Lower half of a box at the back of a toy robot arm. It holds one circuit board inside and a second one under its floor. Datum: the middle of the lid's joint; x to the rear, z up.

- Inner board: 60 × 44 mm, centred, underside at z −12.6. Outer board: x −38 to 24, y ±27, top at z −23.6. Both have screw holes at x −22 and 10, y ±10.
- Headers join them at x −6: six pins at y −15, eight at y 15, pitch 2.54 mm. The outer board must fit only one way round.
- The arm's frame lies at x −40, with pins at y ±8, z −18. Side beams lie at y ±28, with pins at x −35, z −12. Pin holes are 4.9 mm.
- The lid covers x ±39.9, y ±27.9, with posts at x −35.5 and 34.4.
- If the arm is lifted by this box, the frame's two pins are pulled with up to 15 N together.
- 10,000 a year.

Four posts carry both boards. They run from the inner board down through the floor to the outer one, each with a single bore of 1.6 mm. A 6.5 mm screw enters from either end, and the tips stay about 1 mm apart.

The screw holes and headers are symmetric about x −6, so the outer board could go on reversed. The floor's windows prevent it: the six-pin one is 16.2 mm long, or 8.1 mm from its middle, while the eight-pin header's last pins stand 8.9 mm out and hit the floor.

The case is an ABS moulding with 1.5 mm walls and a floor at z −21.6, 2 mm above the outer board. The sides step in below z −17.5. Bosses behind the walls give each kit pin a full-depth hole; a pin holds about 12 N, against 7.5 N here. Slides form these holes. Two small lugs stand at the rear; their upper halves would lock in a mould that opens along z, so they need a slide of their own, drawn to the rear. Shallow grooves mark the sides.

The model, in CadQuery:

```python
"""Controller case."""

import math
import cadquery as cq

BOTH = (-1, 1)
PITCH = 8
BEAM_W = 7.4
HOLE = 4.9
CBORE = 6.2
SEAT = 3.2  # from a hole's middle to the floor of its counterbores
DRAFT, SIDE_DRAFT = 0.6, 0.9
LEAN = math.tan(math.radians(DRAFT))
LIP_D = 5.5
WALL = 1.5
BOSS = 8.2
CASE_EDGE = 0.9
CASE_CORNER = 2
WELL_TUBE, WELL_D, SCREW_PASS, SCREW_SEAT = 7, 4.8, 2.4, 2  # for ST2.2 screws
POST_D, PILOT_D, SPIGOT = 4.4, 1.7, 0.8

CONTROLLER_DEEP = 21.6
CONTROLLER_STEPS = ((-39.9, 39.9, 27.9, 17.5), (-39.9, 38.4, 26.4, CONTROLLER_DEEP))  # (x from, x to, half the width, depth)
CONTROLLER_SCREWS = [(-35.5, 0), (34.4, 0)]
CONTROLLER_NOSE, CHEEK_X = -36, -35  # of the pin holes for the arm's frame, and for the side beams
NOSE_DEEP, CHEEK_DEEP = 18, 12
CONTROLLER_LINES = (-2, 6, 14)
CONTROLLER_LUG, LUG_R = (40.7, 23.6, -18.6), 2.4
BOARD_SCREWS = [(x, 10 * s) for x in (-22, 10) for s in BOTH]
HEADER_P = 2.54
STRIP_H = 8.5
SHIELD_TOP = -CONTROLLER_DEEP - 2
CONTROLLER_LOW = SHIELD_TOP + HEADER_P + STRIP_H
STACKS = ((-6, -15), (-6, 15))  # headers between the boards
STACK_PINS = (6, 8)  # the longer one doesn't pass the other's window in the case, so the outer board goes on one way only


def discs(d, at, z0, z1):
    """Round posts from z0 to z1, narrowing by the draft."""
    return cq.Workplane("XY", origin=(0, 0, z0)).pushPoints(at).circle(d / 2).extrude(z1 - z0, taper=DRAFT)


def oblongs(size_x, size_y, at, z0, z1):
    """Rectangular blocks from z0 to z1, narrowing by the draft."""
    return cq.Workplane("XY", origin=(0, 0, z0)).pushPoints(at).rect(size_x, size_y).extrude(z1 - z0, taper=DRAFT)


def step(x0, x1, y, depth, inset=0):
    """One step of the case, down from the seam."""
    outline = cq.Sketch().rect(x1 - x0 - 2 * inset, 2 * (y - inset)).vertices().fillet(CASE_CORNER - inset)
    return cq.Workplane("XY", origin=((x0 + x1) / 2, 0, 0)).placeSketch(outline).extrude(inset - depth, taper=DRAFT)


def room(inset):
    upper, lower = (step(*size, inset=inset) for size in CONTROLLER_STEPS)
    return upper.union(lower)


def side_hole(at, way, lead=PITCH, end=SEAT + 0.3):
    """A pin hole that one core pin forms from the side `way`."""
    hole = (
        cq.Workplane("XZ")
        .polyline([
            (0, -end),
            (HOLE / 2 - 0.02, -end),
            (HOLE / 2 - 0.02 + (SEAT + end) * LEAN, SEAT),
            (CBORE / 2, SEAT),
            (CBORE / 2 + lead * LEAN, lead),
            (0, lead),
        ])
        .close()
        .revolve(360, (0, 0, 0), (0, 1, 0))
    )
    return hole.val().moved(cq.Plane(origin=at, xDir=(0, 0, 1), normal=way).location)


floor = -CONTROLLER_DEEP

# A drafted tray
upper, lower = (step(*size).faces("<Z").edges().fillet(CASE_EDGE) for size in CONTROLLER_STEPS)
part = upper.union(lower).cut(room(WALL))

# Grooves in the floor, which clear the lips of the pins
wide = LIP_D + 0.2 + 2 * LEAN * CONTROLLER_DEEP
part = part.cut(oblongs(0.8, wide, [(CONTROLLER_NOSE + SEAT + 0.4, 8 * s) for s in BOTH], 0, floor + 0.9))

# Bosses for the pin holes, and ribs from the floor
long, shift = PITCH / 2 + SEAT, (PITCH / 2 - SEAT) / 2
nose_wide = BOSS + 2 * LEAN * (CONTROLLER_DEEP - NOSE_DEEP)
cheek_wide = BOSS + 2 * LEAN * (CONTROLLER_DEEP - CHEEK_DEEP)
bosses = (
    oblongs(long, nose_wide, [(CONTROLLER_NOSE - shift, 8 * s) for s in BOTH], floor, BEAM_W / 2 - NOSE_DEEP)
    .union(oblongs(cheek_wide, long, [(CHEEK_X, (24 + shift) * s) for s in BOTH], floor, BEAM_W / 2 - CHEEK_DEEP))
    .union(oblongs(7, 9, [(-36.6, 0)], floor, -14.6))
    .union(oblongs(5, 6, [(37.4, 0)], floor, 0))
    .intersect(room(WALL / 2))
)
part = part.union(bosses)

# Posts for the boards, on both sides of the floor, and tubes for the case's screws
for z in (SHIELD_TOP, CONTROLLER_LOW):
    part = part.union(discs(POST_D + 0.8, BOARD_SCREWS, floor + WALL / 2, z))
part = part.union(discs(WELL_TUBE + 2 * LEAN * CONTROLLER_DEEP, CONTROLLER_SCREWS, floor + WALL / 2, 0))

# All that is sunk into the floor from outside
out = floor - 3
part = part.cut(discs(WELL_D + 2 * LEAN * abs(out), CONTROLLER_SCREWS, out, -SCREW_SEAT))
part = part.cut(oblongs(4.6, 2.6, [(CHEEK_X, 23.5 * s) for s in BOTH], out, -15.8))

# Pin holes
for s in BOTH:
    part = part.cut(cq.Workplane(obj=side_hole((CONTROLLER_NOSE, 8 * s, -NOSE_DEEP), (-1, 0, 0))))
    part = part.cut(cq.Workplane(obj=side_hole((CHEEK_X, 24 * s, -CHEEK_DEEP), (0, s, 0))))

# Seats for the other half's spigots, and the screws' way through
part = part.cut(cq.Workplane("XY").pushPoints(CONTROLLER_SCREWS).circle(POST_D / 2 + 0.1).extrude(-SPIGOT))
part = part.cut(cq.Workplane("XY").pushPoints(CONTROLLER_SCREWS).circle(SCREW_PASS / 2).extrude(-2 * SCREW_SEAT))

# Pilot holes through the boards' posts, drafted both ways from a parting line in the middle
half = (CONTROLLER_LOW - SHIELD_TOP) / 2
pilot_r = (PILOT_D - 0.1) / 2
pilot_end = pilot_r + half * math.tan(math.radians(SIDE_DRAFT))
pilot = (
    cq.Workplane("XZ")
    .polyline([(0, -half), (pilot_end, -half), (pilot_r, 0), (pilot_end, half), (0, half)])
    .close()
    .revolve(360, (0, 0, 0), (0, 1, 0))
)
for x, y in BOARD_SCREWS:
    part = part.cut(pilot.translate((x, y, (SHIELD_TOP + CONTROLLER_LOW) / 2)))

# Windows for the headers
for (x, y), pins in zip(STACKS, STACK_PINS):
    part = part.cut(
        cq.Workplane("XY", origin=(x, y, floor))
        .box(pins * HEADER_P + 1, HEADER_P + 1, WALL, centered=(True, True, False))
    )

# Lugs
lug_x, lug_y, lug_z = CONTROLLER_LUG
for s in BOTH:
    part = part.union(
        cq.Workplane("XZ", origin=(0, lug_y * s, 0))
        .moveTo(lug_x - 3, lug_z - LUG_R)
        .lineTo(lug_x, lug_z - LUG_R)
        .threePointArc((lug_x + LUG_R, lug_z), (lug_x, lug_z + LUG_R))
        .lineTo(lug_x - 3, lug_z + LUG_R)
        .close()
        .extrude(WALL, both=True)
    )

# Lines on the sides
_, _, side_y, side_deep = CONTROLLER_STEPS[0]
part = part.cut(oblongs(0.8, 0.9, [(x, side_y * s) for x in CONTROLLER_LINES for s in BOTH], -side_deep, 0))

result = part
```
